We have a removable arm that clamps on a segment of the coil mandrel and keeps the wraps from wandering. It is a bent steel bar with two legs, and hooks that catch the segment from below. What is missing is the crosspiece that carries its clamp screw.

Measure from the segment's crown, midway between the legs. At crown height the legs' inner faces are 194.3 mm apart. Each leans inward by 13.6°, so the gap narrows by 0.48 mm for every millimetre of height. The legs are 32 mm deep along the spindle. The screw is an M10 hand screw with 36 mm of thread. It stands in the middle, points at the crown and presses on it with 2.5 kN. The crosspiece must pass over the crown without touching it.

The arm is mild steel and gets painted. It is clamped and released at coil changes. Yearly need: 180.

The screw's force bends the crosspiece upward between the legs. A length of S235 flat bar, 32 x 12 mm, carries it; it is as deep as the legs, so it can be welded along their full width.

The underside lies 8.6 mm above the crown. There the bar is 190 mm long, and 184 mm at its top, with both ends sawn to the lean of the legs so that they fit without a gap.

The thickness is set at the screw hole. The legs can flex, so I count the ends as hinged: 2,500 x 190 / 4 = 119 N m. Beside the hole 22 mm of width remain: 118,750 / (22 x 12² / 6) = 225 MPa, just under the 235 MPa at which S235 yields. A bar of 10 mm would see 324 MPa there.

The 12 mm also give the M10 thread more than its own diameter in length, so it is tapped straight into the bar and needs no nut.

The model, in CadQuery:

```python
"""Keeper bar.

The origin is the middle of its underside, 8.6 above the segment's crown; y points away from the crown, z along the spindle.
"""

from math import cos, dist, radians, sqrt

import cadquery as cq

COIL_BORE = 508
SEGMENT_T = 12
SEGMENT_ANGLE = 21
LINK_L = 123
LINK_LEAN = 25
INNER_PIN_R = 98
CROWN = 42
OUTER_PIN_R = INNER_PIN_R + sqrt(LINK_L**2 - LINK_LEAN**2)
KEEPER_W = 32
KEEPER_T = 8
KEEPER_R = 622

SEGMENT_R = COIL_BORE / 2
HOOK_R = OUTER_PIN_R + CROWN - SEGMENT_R + (SEGMENT_R - SEGMENT_T) * cos(radians(SEGMENT_ANGLE)) - KEEPER_T / 2
KEEPER_LEG = [(109, HOOK_R), (14, KEEPER_R)]
KEEPER_BAR_R = 269

(u0, v0), (u1, v1) = KEEPER_LEG


def inside(v):
    return u0 + (u1 - u0) * (v - v0) / (v1 - v0) - KEEPER_T / 2 * dist(*KEEPER_LEG) / (v1 - v0)


result = (
    cq.Workplane("XY")
    .polyline([(s * inside(KEEPER_BAR_R + v), v) for s, v in ((-1, 0), (1, 0), (1, 12), (-1, 12))])
    .close()
    .extrude(KEEPER_W / 2, both=True)
    .faces(">Y")
    .workplane(origin=(0, 0, 0))
    .hole(10)
)
```
